- Job: closes the front axle of a robotic lawn mower from below and holds the lower half of its suspension pivots.
- Datum: middle of the axle line; x forward, y left, z up.
- Chassis: eight flat pillar ends at z 0, x ±38, y ±44 and ±112, with pilot holes for 4.2 mm screws.
- Pivots: four plain bushes, 12 mm outside, axes along x at y ±24, from x ±30.7 to ±42.7, each with a 16 × 1 mm flange at its inner end. The chassis holds their upper halves.
- Two drive arms, tubes 56 mm thick, lie across the mower, swing ±2.4° and leave at both sides. They reach 32 mm below the axle line.
- Each arm's droop ends on a push-in rubber buffer, 3 mm high for a 10 mm seat, at y ±104 with its top at z −31.5.
- Load: up to 300 N downward on a bush, in a jolt at full drive torque.
- Nothing lower than z −42. Wet grass, mud, hosing.
- 30,000 a year.

The cover is a trough with a flange along each side, open at both ends for the arms. I mould it in glass-filled polypropylene, which stays stiff and true to size in wet grass.

The trough is about 62 mm wide inside, so the 56 mm tubes swing freely, and its walls stand just outside the bush flanges and keep the bushes from creeping outward. The floor's inside lies at z −34.5, and its underside at −37.3.

Each bush lies in a half bore of 12 mm in a round boss of 17 mm. A load of 300 N on 12 × 12 mm is 2.1 MPa. The nearest screw is 20 mm from the bush's axis, and the trough's side wall stiffens the 2.8 mm flange between them.

Two rings on the floor hold the buffers and leave 1.2 mm of rubber proud. Three 8 mm holes drain the trough. Everything draws straight down, so the mould needs no slides.

The model, in build123d:

```python
"""Axle cover. Heights count from the lawn: the axle line, z 0 in the brief, lies at z 105 here."""

import math
from build123d import *

WALL = 2.8
DRAFT = 1.0
CLEAR_D = 4.6
AXLE_Z = 105
SWING_Y = 24
BUSH_X = (30.7, 42.7)
SPRING_Y = 104
BUFFER_D = 10
AXLE_SCREWS, AXLE_FLOOR_Z = [(38, 44), (38, 112), (-38, 44), (-38, 112)], 70.5


def slope(degrees):
    return math.tan(math.radians(degrees))


def both_sides(half):
    """Points of the left side, then their mirror images in reverse: an outline runs on anticlockwise."""
    return [*half, *[(p[0], -p[1], *p[2:]) for p in half[::-1] if p[1]]]


def rect(x0, x1, y0, y1, r=0):
    return [(x0, y0, r), (x1, y0, r), (x1, y1, r), (x0, y1, r)]


DROOP_PAD_Z = AXLE_FLOOR_Z + 3


def plan(corners, z=0, inset=0):
    """A sketch through anticlockwise corners (x, y, radius), set in by inset."""
    points, bends = [Vector(c[0], c[1], z) for c in corners], []
    for k, corner in enumerate(corners):
        a, b = (points[k] - points[k - 1]).normalized(), (points[(k + 1) % len(points)] - points[k]).normalized()
        turn, left = math.atan2(a.cross(b).Z, a.dot(b)), Vector(-a.Y - b.Y, a.X + b.X).normalized()
        way, tip = math.copysign(1, turn), points[k] + left * (inset / math.cos(turn / 2))
        r = max(corner[2] - way * inset, 0.4) if corner[2:] and corner[2] else 0
        reach = r * abs(math.tan(turn / 2))
        bends.append((tip - a * reach, tip + left * (way * r * (1 / math.cos(turn / 2) - 1)), tip + b * reach, r))
    edges = []
    for (start, middle, end, r), after in zip(bends, bends[1:] + bends[:1]):
        edges += ([Edge.make_three_point_arc(start, middle, end)] if r else []) + [Edge.make_line(end, after[0])]
    return Face(Wire(edges))


def ruled(*sketches):
    return Solid.make_loft([s.outer_wire() for s in sketches], ruled=True)


def taper(corners, root, tip, inset=0, draft=DRAFT):
    """A drafted extrusion that narrows from its root to its tip."""
    return ruled(plan(corners, root, inset), plan(corners, tip, inset + abs(tip - root) * slope(draft)))


def block(x0, x1, y0, y1, z0, z1):
    return Solid.make_box(x1 - x0, y1 - y0, z1 - z0, Plane((x0, y0, z0)))


def across(corners, y0, y1, inset=0):
    """A side view (x, z, radius) drawn out along Y."""
    return Solid.extrude(Plane.XZ.offset(-y0) * plan(corners, 0, inset), (0, y1 - y0, 0))


def rod(start, end, d, end_d=None):
    start, way = Vector(start), Vector(end) - Vector(start)
    on = Plane(start, z_dir=way)
    return Solid.make_cone(d / 2, end_d / 2, way.length, on) if end_d and end_d != d else Solid.make_cylinder(d / 2, way.length, on)


def post(x, y, root, tip, d, draft=DRAFT):
    """A round boss or core pin along Z that measures d at its tip."""
    return rod((x, y, root), (x, y, tip), d + 2 * abs(tip - root) * slope(draft), d)


def hole(x, y, z0, z1, d):
    return post(x, y, z0, z1, d, 0)


def join(*solids):
    add(list(solids))


def cut(*solids):
    add(list(solids), mode=Mode.SUBTRACT)


def axle_trough(wall=0):
    x = BUSH_X[0] + 0.1 + WALL
    return across([(-x + 0.6, AXLE_FLOOR_Z - WALL, 20), (x - 0.6, AXLE_FLOOR_Z - WALL, 20), (x + 0.1, AXLE_Z + 6), (-x - 0.1, AXLE_Z + 6)], -140, 140, wall)


seats = [((side * (BUSH_X[0] - 1), y, AXLE_Z), (side * 44.5, y, AXLE_Z)) for side in (1, -1) for y in (SWING_Y, -SWING_Y)]
with BuildPart() as cover:
    add(axle_trough())
    join(block(-45, 45, -130, 130, AXLE_Z - WALL, AXLE_Z), *[rod((a[0] * 1.1, *a[1:]), b, 17) for a, b in seats])
    add(taper(rect(-44, 44, -122, 122, 6), AXLE_Z, 60, 0, 0.8), mode=Mode.INTERSECT)
    cut(axle_trough(WALL), *[rod(a, b, 12) for a, b in seats], *[hole(x, y, AXLE_Z - 4, AXLE_Z + 1, CLEAR_D) for x, y in both_sides(AXLE_SCREWS)],
        *[hole(0, y, AXLE_FLOOR_Z - 4, AXLE_FLOOR_Z + 1, 8) for y in (-60, 0, 60)])  # drains
    join(*[hole(0, y, AXLE_FLOOR_Z - 1, AXLE_FLOOR_Z + 1.8, 13.6) - hole(0, y, AXLE_FLOOR_Z, DROOP_PAD_Z, BUFFER_D) for y in (SPRING_Y, -SPRING_Y)])

result = cover.part
```
